Small toothed pulley on the servo motor that rolls a welding robot's forearm. All distances run from the motor's flange, along its shaft.

- Shaft: 11 mm, ending at 30 mm; key 4 mm wide, 1.5 mm proud, from 9 to 29 mm
- Belt: 5 mm pitch HTD, 10 mm wide, running from 19.5 to 29.5 mm
- 32 teeth, for the ratio to a 50-tooth pulley 109.1 mm away
- The large pulley has a flange on the side away from the motor, and none on the near side
- Torque 2 N·m at peak, in both directions, with frequent reversals
- Must not creep along the shaft, and must come off for service
- Low inertia is welcome
- 400 a year

At peak the belt pulls 2 / 0.0255 = 78 N, shared by about 14 teeth, so strength is no issue and light 6061-T6 will do. The blank is turned, the 32 grooves are milled and the keyway is broached.

The belt's seat is 49.8 mm across its teeth and 11.5 mm wide, which leaves the 10 mm belt some side play. One flange, 55 mm across, stands on the motor side. The large pulley holds the belt from the other side, so a second flange would only make it harder to slip the belt on.

Beside the flange, a neck 2.5 mm wide and 45 mm across lets the groove cutter run out, just below the grooves' 45.4 mm root. The cutter is 4 mm across at the groove's mouth. Without the neck its full depth would end 2 mm short of the flange, and the belt, which runs 1 mm from the flange, would ride up on what is left. The neck leaves the teeth 9 mm wide. Even with the belt against the flange, 7.5 mm of its width lies on them, which is ample for 78 / 14 = 5.6 N a tooth.

A 27 mm hub reaches back towards the motor, to 9 mm from its flange. It gives the bore 21 mm of length and room for an M4 set screw at 13 mm. The screw presses on the key, so the pulley stays put and the shaft is not scarred.

The model, in FreeCAD:

```python
"""A4 motor pulley."""

import math
import FreeCAD as App
import Part
from FreeCAD import Vector

HUB_KEY, KEY_PROUD = 4, 1.5  # the motor shaft's DIN 6885 key: width, and height above the shaft
BELT_PITCH = 5
PITCH_LINE = 0.57
GROOVE_WIDTH = 3.2
GROOVE_DEPTH = 2.2
TIP_RADIUS = 0.48
TEETH_WIDTH, RIM, BELT_AT = 11.5, 1.5, 19.5  # BELT_AT: from a motor's flange to its belt
NECK_D, NECK_WIDTH = 45, 2.5  # run-out for the groove cutter beside the rim, within TEETH_WIDTH
HUB_FROM, LOCK_AT = 9, 13  # from a motor's flange

teeth, bore, hub = 32, 11, 27
chamfer = 0.3
lock_d = 4

Z = Vector(0, 0, 1)


def pulley_d(teeth):
    return round(teeth * BELT_PITCH / math.pi - 2 * PITCH_LINE, 2)


def groove_centres(teeth):
    """For a groove on +x: the centre of its root, and that of the radius which joins the root to the next tooth's tip."""
    root = pulley_d(teeth) / 2 - GROOVE_DEPTH + GROOVE_WIDTH / 2
    tip = pulley_d(teeth) / 2 - TIP_RADIUS + 0.02
    apart = GROOVE_WIDTH / 2 + TIP_RADIUS
    x = (root ** 2 + tip ** 2 - apart ** 2) / (2 * root)
    return Vector(root, 0, 0), Vector(x, math.sqrt(tip ** 2 - x ** 2), 0)


def arc(a, b, c):
    return Part.Arc(a, b, c).toShape()


def line(a, b):
    return Part.LineSegment(a, b).toShape()


# Turned blank: half section as (r, z), with its square edges chamfered
d, rim = pulley_d(teeth), BELT_AT - 1
end = rim + TEETH_WIDTH
r_bore, r_hub, r_rim, r_neck, r_teeth = bore / 2, hub / 2, (round(d) + 5) / 2, NECK_D / 2, d / 2
section = [
    (r_bore + chamfer, HUB_FROM),
    (r_hub - chamfer, HUB_FROM),
    (r_hub, HUB_FROM + chamfer),
    (r_hub, rim - RIM),
    (r_rim - chamfer, rim - RIM),
    (r_rim, rim - RIM + chamfer),
    (r_rim, rim - chamfer),
    (r_rim - chamfer, rim),
    (r_neck, rim),
    (r_neck, rim + NECK_WIDTH),
    (r_teeth - chamfer, rim + NECK_WIDTH),
    (r_teeth, rim + NECK_WIDTH + chamfer),
    (r_teeth, end - chamfer),
    (r_teeth - chamfer, end),
    (r_bore + chamfer, end),
    (r_bore, end - chamfer),
    (r_bore, HUB_FROM + chamfer),
]
points = [Vector(r, 0, z) for r, z in section]
blank = Part.Face(Part.makePolygon(points + points[:1])).revolve(Vector(0, 0, 0), Z, 360)

# Belt grooves
root, tip = groove_centres(teeth)
inward, outward = (root - tip).normalize(), Vector(tip).normalize()
between = (inward + outward).normalize()
flank = [tip + inward * TIP_RADIUS, tip + between * TIP_RADIUS, tip + outward * TIP_RADIUS, tip + outward * 1.5]
other = [Vector(v.x, -v.y, 0) for v in flank]
outline = Part.Wire([
    arc(flank[0], root - Vector(GROOVE_WIDTH / 2, 0, 0), other[0]),
    arc(other[0], other[1], other[2]),
    line(other[2], other[3]),
    line(other[3], flank[3]),
    line(flank[3], flank[2]),
    arc(flank[2], flank[1], flank[0]),
])
groove = Part.Face(outline).extrude(Vector(0, 0, TEETH_WIDTH + 1))
groove.translate(Vector(0, 0, rim + NECK_WIDTH / 2))  # ends in the neck
grooves = [groove.rotated(Vector(0, 0, 0), Z, 360 / teeth * k) for k in range(teeth)]
pulley = blank.cut(grooves)

# Keyway
keyway = Part.makeBox(r_bore + KEY_PROUD + 0.3, HUB_KEY, end, Vector(0, -HUB_KEY / 2, 0))
pulley = pulley.cut(keyway)

# Hole for the lock screw, from the hub into the keyway
lock = Part.Face(Part.makePolygon([
    Vector(r_bore, 0, LOCK_AT),
    Vector(r_hub, 0, LOCK_AT),
    Vector(r_hub, lock_d / 2, LOCK_AT),
    Vector(r_bore, lock_d / 2, LOCK_AT),
    Vector(r_bore, 0, LOCK_AT),
])).revolve(Vector(0, 0, LOCK_AT), Vector(1, 0, 0), 360)
pulley = pulley.cut(lock)

result = pulley
Part.show(result)
```
